Upright side wall of a robot's base, between floor plate and deck. One on each side, 400 a year.

- Datum: wheel axle's y, floor z. Floor plate top z 35, deck underside z 249, cross walls at y ±215.
- A drive motor passes through at y 0, z 80. It is 60 mm square, has plugs reaching 44 mm forward, and goes in lifted by 58 mm.
- M8 fixings: pivot pin (-185, 57), some 520 N at worst; travel stops (160.2, 51.3) and (156.4, 133.6).
- A spring bracket joins the outside at z 210, y 93 to 215: up to 310 N, 47 mm out.
- Motor driver outside, needing cooling: M4 at (-200, 207) and (-92, 207); its leads pass inward below it.
- Electronics tray inside: M4 screws at (-161, 164) and (-77, 164).
- A 12 mm thick lifting arm at y 184, z 152 to 166, rises 33 mm and needs guiding.
- Cable saddles: 6.3 mm holes at (±70, 200).

Everything here is a hole in a flat wall, so one laser-cut blank of 4 mm S235 does it, 430 x 214 mm. With no bends and only through holes, the same piece serves left and right.

The motor slot is 100 mm wide and open at the bottom. It rises to z = 197, which clears the motor as it comes in 58 mm above its working height. That leaves a 52 mm band of plate over the slot.

The lifting arm runs in a 13 mm slot, 0.5 mm clear on each side, from z = 150 to 201, which covers its travel with 2 mm to spare at the top. A 106 x 24 mm slot under the motor driver takes its leads. The driver bolts flat to the steel, which spreads its heat, and 4 mm gives its M4 screws nearly six turns. The pivot and stop positions have 10.5 mm holes, the pilots of M8 weld nuts.

The part in CadQuery (millimetres):

```python
"""Web."""

import math
import cadquery as cq

COVER_TOP = 252
SKIN = 3
FLOOR = 35
FRAME_T = 4
FRAME_TOP = COVER_TOP - SKIN
BAY_Y = 215
MOTOR_SLOT = (100, 162)
LEAD_SLOT = (106, 24)
LEAD_SLOT_Z = 130
WHEEL_D = 160
AXLE_Z = WHEEL_D / 2
ROCKER_T = 12
ROCKER_SWING = 3.1
TAIL_H = 25
PIVOT_Y = -185
PIVOT_Z = 57
WELD_NUT_HOLE = 10.5
PEG_ARM = 345
PEG_D = 20
HOOK_Y = 184
HOOK_ARM = (152, 166)
HOOK_LIFT = 33
TRAY_Z = 148
TRAY_Y = -119
DRIVER_AT = (-146, 207)  # the motor driver's middle, on the outside; the wall is its heat sink
PUSH_HOLE = 6.3
CLEAR = {3: 3.4, 4: 4.5, 5: 5.5, 6: 6.6, 8: 9}
SIDES = (-1, 1)  # left, right; front, rear


def sin(degrees):
    return math.sin(math.radians(degrees))


def cos(degrees):
    return math.cos(math.radians(degrees))


def two(a, b=0):
    return [(-a, b), (a, b)]


DRIVER_HOLES = two(54)
TRAY_HOLES = two(42, TRAY_Z + 16)
WEB_SADDLES = two(70, 200)


def holes(spots, d):
    return cq.Workplane("YZ").pushPoints(spots).circle(d / 2).extrude(FRAME_T)


def rounded_slot(y, z, width, height, r):
    return cq.Workplane("YZ").center(y, z).rect(width, height).extrude(FRAME_T).edges("|X").fillet(r)


def moved(spots, by):
    return [(a + by[0], b + by[1]) for a, b in spots]


def peg_spot(way):
    """(y, z) of the travel stop that the drive's arm, hinged on the pivot pin, meets at the end of its swing, up (1) or down (-1)."""
    edge = AXLE_Z + (TAIL_H if way > 0 else 0) - PIVOT_Z + way * PEG_D / 2
    angle = way * ROCKER_SWING
    return PIVOT_Y + PEG_ARM * cos(angle) - edge * sin(angle), PIVOT_Z + PEG_ARM * sin(angle) + edge * cos(angle)


plate = (
    cq.Workplane("YZ")
    .center(0, (FLOOR + FRAME_TOP) / 2)
    .rect(2 * BAY_Y, FRAME_TOP - FLOOR)
    .extrude(FRAME_T)
    .cut(rounded_slot(0, FLOOR, MOTOR_SLOT[0], 2 * MOTOR_SLOT[1], 20))  # the motor passes here, lifted
    .cut(cq.Workplane("YZ").center(DRIVER_AT[0], LEAD_SLOT_Z).slot2D(*LEAD_SLOT).extrude(FRAME_T))  # the servo driver's leads
    .cut(
        rounded_slot(HOOK_Y, (sum(HOOK_ARM) + HOOK_LIFT) / 2, ROCKER_T + 1, HOOK_ARM[1] - HOOK_ARM[0] + HOOK_LIFT + 4, 2)
    )  # guides the lift hook
    .cut(holes([(PIVOT_Y, PIVOT_Z)] + [peg_spot(way) for way in SIDES], WELD_NUT_HOLE))
    .cut(holes(moved(TRAY_HOLES, (TRAY_Y, 0)), CLEAR[4]))
    .cut(holes(moved(DRIVER_HOLES, DRIVER_AT), 4))
    .cut(holes(WEB_SADDLES, PUSH_HOLE))
)

result = plate
```
